This part passes the thrust of a ball nut to the table, saddle or head of a machining centre: up to 3 × 14.3 × 2π × 0.9 / 0.012 = 20 kN in short peaks, in both directions. Taking the nut's flange face on the screw's axis as datum, the nut's body is 63 mm across and reaches 91 mm back, its flange has eight holes for M8 on a 78 mm circle (four on the left and four on the right, 30° apart and evenly about the axis's height), and the slide's flat underside lies 60 mm above the axis. Way oil arrives at one of two G1/8 distributors, which sit left and right, 40 mm behind the datum and 44 mm above the axis, and has to reach the other one too; their faces stand 120 mm apart, evenly about the axis, and 360 parts are needed a year.

A plain block does this job, so it is milled from continuously cast GJL-300 bar and needs no pattern. It is 80 mm long, 120 mm wide and 106 mm high.

The 63 mm bore, the face for the nut's flange and the top face, which lies against the slide, are cut in one set-up. That keeps the nut square to its screw; a tilted nut would bend the screw at every turn. The bore has 0.02 mm of play on the nut's body, and eight M8 threads hold the flange.

The 20 kN act 60 mm below the slide, a moment of 1.2 kN m. Four M12 screws come down through the slide at 50 × 90 mm. The far pair stands 65 mm from the block's edge and would take the moment alone with 9 kN each.

For the oil, one straight 8.8 mm hole crosses the block and is tapped G1/8 at both ends, so no pipe has to go round the nut. It leaves 8 mm of iron over the bore.

The part in build123d (millimetres):

```python
"""Nut seat."""

import math
from functools import cache
from typing import NamedTuple
from build123d import *

ADD = Mode.ADD
CUT = Mode.SUBTRACT
RIGHT = (1, 0, 0)
REAR = (0, 1, 0)
FRONT = (0, -1, 0)
UP = (0, 0, 1)
DOWN = (0, 0, -1)
WAY = {"X": RIGHT, "Y": REAR, "Z": UP}


def across(axis, at):
    """The sketch plane across an axis. Its coordinates are (y, z), (x, z) or (x, y)."""
    return {"X": Plane.YZ.offset(at), "Y": Plane.XZ.offset(-at), "Z": Plane.XY.offset(at)}[axis]


def facing(way, point):
    """A place whose z points along a way."""
    return Plane(point, x_dir=REAR if way[0] else RIGHT, z_dir=way).location


def polar(radius, degrees):
    return radius * math.cos(math.radians(degrees)), radius * math.sin(math.radians(degrees))


def on_circle(diameter, count, start=0):
    return [polar(diameter / 2, start + 360 * k / count) for k in range(count)]


def row(count, pitch, middle=0):
    return [middle + (k - (count - 1) / 2) * pitch for k in range(count)]


def symmetric(half):
    """A whole outline from its right half."""
    return half + [(-p[0], *p[1:]) for p in reversed(half)]


def outline(plane, corners):
    """A sketch through corners (u, v), or (u, v, radius) where they are rounded."""
    with BuildSketch(plane) as shape:
        Polygon(*[p[:2] for p in corners], align=None)
        for radius in sorted({p[2] for p in corners if len(p) > 2}):
            spots = [p for p in corners if p[2:] == (radius,)]
            fillet([v for v in shape.vertices() if any(math.dist((v.X, v.Y), p[:2]) < 1e-4 for p in spots)], radius)
    return shape.sketch


def prism(axis, start, end, corners, mode=ADD):
    extrude(outline(across(axis, start), corners), end - start, dir=WAY[axis], mode=mode)


def wide(width, middle=0):
    return middle - width / 2, middle + width / 2


def rod(axis, start, end, diameter, spots=((0, 0),), mode=ADD):
    with BuildSketch(across(axis, start)) as circles:
        with Locations(*spots):
            Circle(diameter / 2)
    extrude(circles.sketch, end - start, dir=WAY[axis], mode=mode)


def bore(axis, start, end, diameter, spots=((0, 0),)):
    rod(axis, start, end, diameter, spots, CUT)


def hexagon(start, end, flats, mode=ADD):
    prism("Z", start, end, on_circle(flats / math.cos(math.pi / 6), 6), mode)


def turned(corners, mode=ADD):
    """A section of (radius, z) revolved about z."""
    revolve(outline(Plane.XZ, corners), Axis.Z, mode=mode)


def lead_ins(piece, size, *rims, axis="Z"):
    """Chamfers the round edges that are named by (diameter, place along the axis)."""
    circles = piece.edges().filter_by(GeomType.CIRCLE)
    chamfer([edge for edge in circles if any(math.dist((2 * edge.radius, edge.arc_center.dot(Vector(WAY[axis]))), rim) < 1e-3 for rim in rims)], size)


CAP, BUTTON, HEX = "ISO4762", "ISO7380", "ISO4017"
SCREW_NAMES = {CAP: "Cap screw", BUTTON: "Button screw", HEX: "Hexagon screw"}
HEADS = {CAP: {3: (5.5, 3, 2.5), 4: (7, 4, 3), 5: (8.5, 5, 4), 6: (10, 6, 5), 8: (13, 8, 6), 10: (16, 10, 8), 12: (18, 12, 10), 16: (24, 16, 14), 20: (30, 20, 17)},
         BUTTON: {4: (7.6, 2.2, 2.5), 5: (9.5, 2.75, 3), 6: (10.5, 3.3, 4), 8: (14, 4.4, 5)}, HEX: {6: (11, 4, 10), 8: (14.4, 5.3, 13)}}  # across, high, key
G_EIGHTH = 9.73
G_QUARTER = 13.16
G_HALF = 20.96
G_THREE_QUARTERS = 26.44
PITCH = {3: 0.5, 4: 0.7, 5: 0.8, 6: 1, 8: 1.25, 10: 1.5, 12: 1.75, 16: 2, 20: 2.5, G_EIGHTH: 0.907, G_QUARTER: 1.337, G_HALF: 1.814, G_THREE_QUARTERS: 1.814}  # ISO 261, coarse; ISO 228


class Screws(NamedTuple):
    """Like screws of one joint. A place is the middle of the face under the head; grip is what the shank passes freely."""
    standard: str
    d: int
    length: int
    grip: float
    places: list

    def piece(self):
        return f"{SCREW_NAMES[self.standard]} M{self.d}x{self.length}"

    def at(self, *frames):
        return self._replace(places=[frame * place for frame in frames for place in self.places])

    def within(self, frame):
        return self.at(frame.inverse())

    def ways(self):
        return [tuple(round(c, 6) + 0.0 for c in place.z_axis.direction) for place in self.places]

    def both_sides(self):
        twins = [facing((-w[0], w[1], w[2]), (-p.position.X, p.position.Y, p.position.Z)) for p, w in zip(self.places, self.ways())]
        return self._replace(places=self.places + twins)

    def also(self, way, points):
        return self._replace(places=self.places + [facing(way, p) for p in points])

    def copies(self):
        return [place * make_screw(self.standard, self.d, self.length) for place in self.places]


def caps(d, length, grip, way, points):
    return Screws(CAP, d, length, grip, []).also(way, points)


def drilled(places, d, depth):
    """Holes that run down from their places."""
    with Locations(*places):
        Cylinder(d / 2, depth, align=(Align.CENTER, Align.CENTER, Align.MAX), mode=CUT)


def tap_drill(d, pitch):
    return round(d - pitch, 1) if d - pitch <= 13 else round(4 * (d - pitch)) / 4


def threaded(places, d, depth, pitch=None):
    """Tapped holes; the tap drill runs two pitches further."""
    pitch = pitch or PITCH[d]
    drilled(places, d, depth)
    drilled(places, tap_drill(d, pitch), depth + 2 * pitch)


def tap(*sets, depth=None):
    """The threads for screws. They run two pitches past the tips, unless their depth is given."""
    for screws in sets:
        threaded([place * Pos(0, 0, -screws.grip) for place in screws.places], screws.d, depth or screws.length - screws.grip + 2 * PITCH[screws.d])


@cache
def make_screw(standard, d, length):
    head, high, key = HEADS[standard][d]
    crown = [(head / 2, 0.9 * high), (0.45 * head, high)] if standard == CAP else [(head / 2, 0.15 * high), (0.42 * head, 0.65 * high, 0.4 * d), (0.6 * key, high)]
    with BuildPart() as screw:
        shank = [(0, -length), (d / 2 - 0.5, -length), (d / 2, 0.5 - length), (d / 2, 0)]
        if standard == HEX:
            turned([*shank, (0, 0)])
            hexagon(0, high, key)
        else:
            turned([*shank, (head / 2, 0), *crown, (0, high)])
            hexagon(0.45 * high, high, key, CUT)
    return screw.part


NUT_BODY = 63
NUT_CIRCLE = 78
NUT_COLLAR = 14
SLIDE_RISE = 60
SEAT_LENGTH = 80
SEAT_WIDTH = 120
AXIAL = Plane.YZ.location  # lays a turned piece along the screw
OIL_GALLERY = (SEAT_LENGTH / 2, 44)
JUNCTIONS = [Pos(OIL_GALLERY[0], 0, OIL_GALLERY[1]) * Rot(0, 0, turn) * facing(FRONT, (0, -SEAT_WIDTH / 2, 0)) for turn in (0, 180)]
NUT_SCREWS = caps(8, 30, NUT_COLLAR, DOWN, [(*polar(NUT_CIRCLE / 2, a + half), -NUT_COLLAR) for half in (0, 180) for a in row(4, 30)])
SEAT_SCREWS = caps(12, 60, 40, UP, [(x, y, SLIDE_RISE + 40) for x in wide(50, SEAT_LENGTH / 2) for y in wide(90)])


@cache
def make_nut_seat():
    with BuildPart() as seat:
        prism("X", 0, SEAT_LENGTH, symmetric([(SEAT_WIDTH / 2, -46, 30), (SEAT_WIDTH / 2, SLIDE_RISE)]))
        bore("X", 0, SEAT_LENGTH, NUT_BODY)
        lead_ins(seat, 1, (NUT_BODY, 0), axis="X")
        tap(NUT_SCREWS.at(AXIAL), SEAT_SCREWS)
        threaded(JUNCTIONS, G_EIGHTH, 10)  # G1/8 ports
        bore("Y", *wide(SEAT_WIDTH), tap_drill(G_EIGHTH, PITCH[G_EIGHTH]), [OIL_GALLERY])
    return seat.part


result = make_nut_seat()
```
